We need the left rear body skin of a small unmanned helicopter, 120 a year. It closes the body between the cabin skins and the tail boom. x runs aft from the mast, z up from the ground, and the skin ends at the centre plane.

- Front: flush with the belly at x = 215, where the half body is 80 mm wide and runs from z = 270 to 498. Above z = 377 the cowl's edge leans aft by 9 degrees.
- Rear: flush with the boom at x = 406, 41 mm wide, z = 367 to 485.
- A latch keeper, 36 mm high and 19 mm long, sits at the rear edge at z = 437.5.
- An air vent fills x = 225 to 268, z = 440 to 478, from the cowl's edge aft.
- Cooling air leaves through the floor, under a grille centred at x = 312.
- An antenna stands on the roof at x = 317, on a pad about 60 mm across that is bonded over both halves. Its lead passes through the right half.

Lap strips and a former are bonded inside. Loads are air and handling only. It flies in rain and is painted. Closed moulds are out of the question.

The skin carries almost nothing, but it has to blend three outlines, so I form it from ABS sheet over a single-sided mould. The finished wall is 2 mm.

The split at the centre plane lets the half leave its mould sideways. The roof falls outward by 6 degrees and the floor rises by about 4 to 6, so nothing hooks under.

The edges are routed after forming. They stop 0.15 mm short of each nominal seam, which leaves a 0.3 mm gap to a neighbour trimmed the same way. The front edge is upright below z = 377 and leans with the cowl above it. No lap strip runs along the centre plane, so an open 0.3 mm gap in the roof would let rain in ahead of the antenna's pad and behind it. Once both halves and the pad are bonded in place, I have the gap filled from outside with flexible sealant and wiped flush. The sealant must take paint and be free of solvents, which could craze the ABS.

The vent's opening runs out through the front edge, so the vent can meet the cowl directly. The keeper's notch is 36.6 mm high, 0.3 mm clear above and below. Three 20 mm holes in the floor let the air out and leave bridges between them, where one long slot would leave the floor floppy. The right half has an 8 mm hole in the roof at x = 317, where the antenna's lead passes. Here it would serve nothing under the pad, so this half goes without.

CAD program (build123d, mm):

```python
"""Fairing left."""

import functools
import math
from build123d import *

SKIN = 2.0
SEAM = 0.3
SEAM_Z = 377
FAIRING_X = 215
BOOM_X = 406
FAIRING_RAKE = 9
ROOF_FALL, ROOF_BLEND, SHOULDER_BLEND = 0.11, 10, 6
HULL_ROWS = [
    (-484, 460, 29, 37, 40, 27, 414, 4, 402, 3, 8, 0),
    (-400, 470, 35, 45, 48, 35, 412, 5, 394, 3, 8, 0),
    (-330, 476, 39, 51, 54, 42, 410, 5, 392, 3, 8, 0),
    (-270, 482, 42, 56, 60, 48, 409, 6, 391, 3, 8, 0),
    (-243, 484, 43, 58, 66, 58, 407, 7, 384, 3, 8, 0),
    (-230, 485, 44, 59, 75, 72, 405, 9, 371, 3, 8, 0),
    (-219, 486, 44, 60, 83, 83, 403, 11, 358, 3, 8, 0),
    (-204, 487, 45, 61, 88, 88, 403, 12, 346, 3, 8, 0),
    (-100, 496, 50, 66, 88, 88, 404, 12, 290, 4, 12, 0),
    (0, 501, 53, 69, 88, 88, 405, 12, 246, 5, 16, 0),
    (128, 501, 49, 67, 88, 88, 406, 12, 246, 5, 16, 0),
    (166, 500, 45, 64, 88, 88, 408, 12, 252, 5, 16, 0),
    (215, 498, 39, 57, 80, 74, 414, 12, 270, 5, 19, 0),
    (280, 494, 33, 48, 64, 54, 427, 11, 305, 5, 20, 0),
    (353, 488, 30, 42, 47, 37, 444, 9, 346, 4, 20, 0),
    (406, 485, 29, 40, 41, 32, 440, 16, 367, 3, 19, 0),
    (460, 482, 27, 38, 40, 30, 436, 19, 375, 3, 18, 0),
    (600, 474, 24, 34, 36, 28, 431, 17, 376, 3, 16, 0),
    (900, 456, 19, 27, 29, 22, 419, 14, 377, 3, 13, 0),
    (1140, 441, 15, 21, 23, 18, 409, 12, 378, 2, 11, 0)]
BELLY_ROWS = [(x, *HULL_ROWS[9][1:]) for x in (-215, -110)] + HULL_ROWS[9:]
BATTERY_ROWS = [
    (-231, 501, 53, 60, 70, 70, 405, 12, 268, 5, 14, -0.075),
    (-228, 501, 53, 62, 77, 77, 405, 12, 257, 5, 15, -0.075),
    (-221, 501, 53, 66, 85, 85, 405, 12, 249, 5, 16, -0.06),
    (-207, 501, 53, 69, 88, 88, 405, 12, 246, 5, 16, -0.02),
    (-190, 501, 53, 69, 88, 88, 405, 12, 246, 5, 16, 0)]
SPANS = {"cowl": (HULL_ROWS, -484, -270, -204, 0, 280), "belly": (BELLY_ROWS, -215, 0, 280), "fairing": (HULL_ROWS, 166, 460), "boom": (HULL_ROWS, 380, 600, 1140), "battery": (BATTERY_ROWS, -231, -190)}
STATIONS = 14  # steps from section to section in each stretch
COWL_VENT = [(225, 440), (268, 447), (263, 476), (231, 478)]
GRILLE = (312, 0, 323)
GRILLE_SLOPE = 30
GRILLE_HOLES = (-24, 0, 24)
SPIGOT_Z = 437.5
LATCH_L = 57
KEEPER_L = 19
LATCH_W = 36
Y = Vector(0, 1, 0)
SIDES = (1, -1)  # right, left
ON_BASE = (Align.CENTER, Align.CENTER, Align.MIN)


def facing(point, way):
    """A place whose z points along way."""
    return Location(Plane(Vector(point), z_dir=Vector(way)))


def outline(points):
    """A face through corners (x, y), or (x, y, radius) where they are round."""
    corners, ends = [Vector(*p[:2]) for p in points], []
    for k, here in enumerate(corners):
        radius = points[k][2] if len(points[k]) > 2 else 0
        back, on = (corners[k - 1] - here).normalized(), (corners[(k + 1) % len(corners)] - here).normalized()
        half = math.radians(back.get_angle(on)) / 2
        reach = radius / math.tan(half)
        ends.append([here + back * reach, here + (back + on).normalized() * (radius / math.sin(half) - radius), here + on * reach] if radius else [here])
    edges = []
    for a, b in zip(ends, ends[1:] + ends[:1]):
        if len(a) > 1:
            edges.append(Edge.make_three_point_arc(*a))
        edges.append(Edge.make_line(a[-1], b[0]))
    face = Face(Wire(edges))
    return face if face.normal_at().Z > 0 else -face


def meeting(one, first, two, second):
    """How far a corner moves when its sides move along their normals."""
    cross = one.cross(two).Z
    if abs(cross) < 0.25:
        return (one * first + two * second) / (1 + one.dot(two))
    return Vector(first * two.Y - second * one.Y, second * one.X - first * two.X) / cross


def with_radius(points, radius):
    return [(*p[:2], radius) for p in points]


def block(x0, x1, y0, y1, z0, z1):
    return Solid.make_box(abs(x1 - x0), abs(y1 - y0), abs(z1 - z0), Plane((min(x0, x1), min(y0, y1), min(z0, z1))))


def across(points, y0, y1):
    """A side outline (x, z), drawn out from y0 to y1."""
    return Solid.extrude(Pos(0, y0, 0) * (Plane.XZ * outline(points)), Y * (y1 - y0))


def boss(at, way, d, length, mode=Mode.ADD):
    with Locations(facing(at, way)):
        Cylinder(d / 2, length, align=ON_BASE, mode=mode)


def drill(at, way, d, depth):
    boss(at, way, d, depth, Mode.SUBTRACT)


def row_at(rows, x):
    """The row at x, on curves that pass through the given rows and never overshoot them."""
    rates = [[(v - u) / (b[0] - a[0]) for u, v in zip(a, b)] for a, b in zip(rows, rows[1:])]
    slopes = [rates[0], *([2 * p * q / (p + q) if p * q > 0 else 0 for p, q in zip(a, b)] for a, b in zip(rates, rates[1:])), rates[-1]]
    k = min(max(sum(r[0] <= x for r in rows) - 1, 0), len(rows) - 2)
    h = rows[k + 1][0] - rows[k][0]
    t = (x - rows[k][0]) / h
    return [(1 + 2 * t) * (1 - t) ** 2 * a + t * (1 - t) ** 2 * h * p + t * t * (3 - 2 * t) * b + t * t * (t - 1) * h * q for a, b, p, q in zip(rows[k], rows[k + 1], slopes[k], slopes[k + 1])]


def corners_of(row):
    top, roof, upper, wide, floor, shoulder, rise, bottom, keel = row[1:10]
    return [Vector(0, top), Vector(roof, top - ROOF_FALL * roof), Vector(upper, shoulder + rise), Vector(wide, shoulder), Vector(floor, bottom + keel), Vector(0, bottom)]


def section(before, row, after, wall):
    """The skin's outline across x, or the one that lies a wall inside it."""
    half, back, ahead = corners_of(row), corners_of(before), corners_of(after)
    ways = [(b - a).normalized() for a, b in zip(half, half[1:])]
    inward = [Vector(w.Y, -w.X) for w in ways]
    depth = [wall * math.hypot(1, (ahead[i] + ahead[i + 1] - back[i] - back[i + 1]).dot(n) / 2 / (after[0] - before[0])) for i, n in enumerate(inward)]
    legs = [[half[0] + Vector(0, depth[0] / inward[0].Y)]]
    for i, blend in enumerate((ROOF_BLEND, SHOULDER_BLEND, SHOULDER_BLEND, row[10]), 1):
        a, b = (min(blend, 0.42 * (half[j] - half[i]).length) for j in (i - 1, i + 1))
        shifts, middle = [inward[i - 1] * depth[i - 1], meeting(inward[i - 1], depth[i - 1], inward[i], depth[i]), inward[i] * depth[i]], (inward[i - 1] + inward[i]).normalized()
        lack = wall * math.hypot(1, (ahead[i] - back[i]).dot(middle) / (after[0] - before[0])) - (shifts[0] + shifts[1] * 2 + shifts[2]).dot(middle) / 4  # keeps the wall in a steep corner
        legs.append([half[i] - ways[i - 1] * a + shifts[0], half[i] + shifts[1] + middle * 2 * max(lack, 0) * (wall > 0), half[i] + ways[i] * b + shifts[2]])
    legs.append([half[5] + Vector(0, depth[4] / inward[4].Y)])
    edges = []
    for side in SIDES:
        placed = [[Vector(row[0] + row[11] * (p.Y - row[6]), side * p.X, p.Y) for p in leg[::side]] for leg in legs[::side]]
        for a, b in zip(placed, placed[1:]):
            edges += [Edge.make_line(a[-1], b[0])] + ([Edge.make_bezier(*b)] if len(b) > 1 else [])
    return Wire(edges)


@functools.cache
def skin(name, wall=0.0):
    """The solid body under one stretch of the skin, or the room a wall inside it."""
    rows, *marks = SPANS[name]
    marks[0] += wall if name == "battery" else 0
    faces = []
    for start, end in zip(marks, marks[1:]):
        places = [start + (end - start) * k / STATIONS for k in range(STATIONS + 1)]
        stretch = Solid.make_loft([section(*(row_at(rows, x + step) for step in (-1, 0, 1)), wall) for x in places])
        faces += [f for f in stretch.faces() if f.geom_type != GeomType.PLANE or all(abs(f.center().X - x) > 1e-3 for x in marks[1:-1])]
    return Solid(Shell(faces)).fix()


def seam_line(point, rake, shift, reach):
    """The side of a leaning seam through point that lies toward reach."""
    x, z, lean = point[0] + shift, point[1], math.tan(math.radians(rake))
    return [(x - 200 * lean, z - 200), (x + 200 * lean, z + 200), (reach, z + 200), (reach, z - 200)]


def latch_window(x, z, gap=0.3):
    return with_radius([(x - KEEPER_L - gap, z - LATCH_W / 2 - gap), (x + LATCH_L + gap, z - LATCH_W / 2 - gap), (x + LATCH_L + gap, z + LATCH_W / 2 + gap), (x - KEEPER_L - gap, z + LATCH_W / 2 + gap)], 3.3)


GRILLE_PLACE = Pos(GRILLE) * Rot(0, -GRILLE_SLOPE, 0)


def cowl_notch():
    (x0, z0), second, third, (x1, z1) = COWL_VENT
    return [(x0 - 12, z0 - 2), (*second, 3.2), (*third, 3.2), (x1 - 12, z1 + 0.75)]


def half_skin(name, x0, x1, z0=0, z1=700):
    add(skin(name))
    add(skin(name, SKIN), mode=Mode.SUBTRACT)
    add(block(x0, x1, SEAM / 2, 120, z0, z1), mode=Mode.INTERSECT)


@functools.cache
def fairing_half():
    """What both halves share, drawn on the right."""
    with BuildPart() as part:
        half_skin("fairing", FAIRING_X + SEAM / 2, BOOM_X - SEAM / 2)
        add(across(seam_line((FAIRING_X, SEAM_Z), FAIRING_RAKE, SEAM / 2, 150), -10, 120), mode=Mode.SUBTRACT)
        add(across(cowl_notch(), 25, 100), mode=Mode.SUBTRACT)
        add(across(latch_window(BOOM_X, SPIGOT_Z), 25, 100), mode=Mode.SUBTRACT)
        for x in GRILLE_HOLES:  # air outlet
            place = GRILLE_PLACE * Pos(x, 14, -6)
            drill(place.position, place.z_axis.direction, 20, 16)
    return part.part


piece = fairing_half()

with BuildPart() as part:
    add(piece.mirror(Plane.XZ))

result = part.part
```
